- Driven wheel between a servo motor and the hollow input shaft of a robot's waist reducer.
- Pinion: module 1.5, 30 teeth, 20 degrees, 106.5 mm from the wheel's axis. Its teeth run from 2 mm behind the shaft's end face to 13 mm beyond it.
- Shaft end: 84 mm outside, 48 mm bore, six M5 threads on 68 mm. This face is the datum.
- A standing tube, 45 mm outside, passes through the middle.
- Room: 182 mm diameter, from 9 mm behind the datum to 20 mm beyond it, screw heads included.
- Load: 27 N m at the motor's peak, both ways, at up to 920 rpm.
- It runs in grease in a closed room.
- One a robot, 100 a year.

The centre distance and the pinion fix 112 teeth: 1.5 x (112 + 30) / 2 = 106.5 mm. Over the tips the wheel is 171 mm, which leaves 5.5 mm all round.

The tooth force is 27 / 0.084 = 320 N. On a 14 mm face that is only some 35 MPa at the root, so wear decides the material. I take 42CrMo4, hob the teeth and harden them.

A 2 mm deep, 84 mm seat centres the wheel on the shaft. It is ground after hardening, so that distortion does not become runout. Six M5 screws carry the torque by friction, about 180 N m at 7.4 kN each.

The 48 mm bore clears the standing tube by 1.5 mm a side. The disc is left solid, which keeps it simple but costs inertia: 2.2 kg, or about 0.0085 kg m² on the fast shaft.

The part in FreeCAD (millimetres):

```python
"""Waist wheel. z = 0 is its face toward the reducer; the shaft's end face, the datum, is at z = 2, and +z leads beyond it."""

import math
import FreeCAD as App
import Part
from FreeCAD import Vector

CLEAR = {3: 3.4, 4: 4.5, 5: 5.5, 6: 6.6, 8: 9, 10: 11, 12: 13.5, 16: 17.5}  # ISO 273 medium
LEAD = 0.5  # lead-in chamfer of seats and spigots
WAIST_INPUT = {"d": 84, "pcd": 68, "screw": 5, "bore": 48}
INPUT_SCREWS = 6
INPUT_PILOT = 2
WAIST_MODULE = 1.5
WAIST_WHEEL = 112
WAIST_FACE = 14


def polar(r, angle, z=0):
    """A point at an angle from +x."""
    return Vector(r * math.cos(math.radians(angle)), r * math.sin(math.radians(angle)), z)


def ring(pcd, count):
    """A bolt circle, which straddles the x axis."""
    start = 180 / max(count, 4)
    return [polar(pcd / 2, start + 360 * k / count) for k in range(count)]


def bore(d, depth):
    """An H7 seat with its lead-in."""
    lead_in = Part.makeCone(d / 2 + LEAD, d / 2, LEAD)
    seat = Part.makeCylinder(d / 2, depth - LEAD, Vector(0, 0, LEAD))
    return lead_in.fuse(seat)


def teeth(module, count, z0, z1, backlash=0.08):
    """A spur wheel with 20 degree involute teeth, one of them on +x."""
    pitch_r, alpha = module * count / 2, math.radians(20)
    base, root, tip = pitch_r * math.cos(alpha), pitch_r - 1.25 * module, pitch_r + module

    def involute(r):
        angle = math.acos(base / max(r, base))
        return math.tan(angle) - angle

    def half(r):
        return math.degrees((math.pi * module / 2 - backlash) / (2 * pitch_r) + involute(pitch_r) - involute(r))

    def at(r, side, k):
        return polar(r, 360 * k / count + side * half(r), z0)

    edges = []
    for k in range(count):
        edges += [
            Part.Arc(at(root, -1, k), at(pitch_r, -1, k), at(tip, -1, k)).toShape(),
            Part.LineSegment(at(tip, -1, k), at(tip, 1, k)).toShape(),
            Part.Arc(at(tip, 1, k), at(pitch_r, 1, k), at(root, 1, k)).toShape(),
            Part.LineSegment(at(root, 1, k), at(root, -1, (k + 1) % count)).toShape(),
        ]
    return Part.Face(Part.Wire(edges)).extrude(Vector(0, 0, z1 - z0))


wheel = teeth(WAIST_MODULE, WAIST_WHEEL, 0, WAIST_FACE)
wheel = wheel.cut(bore(WAIST_INPUT["d"], INPUT_PILOT))
wheel = wheel.cut(Part.makeCylinder(WAIST_INPUT["bore"] / 2, WAIST_FACE))
for point in ring(WAIST_INPUT["pcd"], INPUT_SCREWS):
    wheel = wheel.cut(Part.makeCylinder(CLEAR[WAIST_INPUT["screw"]] / 2, WAIST_FACE, point))

result = wheel
Part.show(result)
```
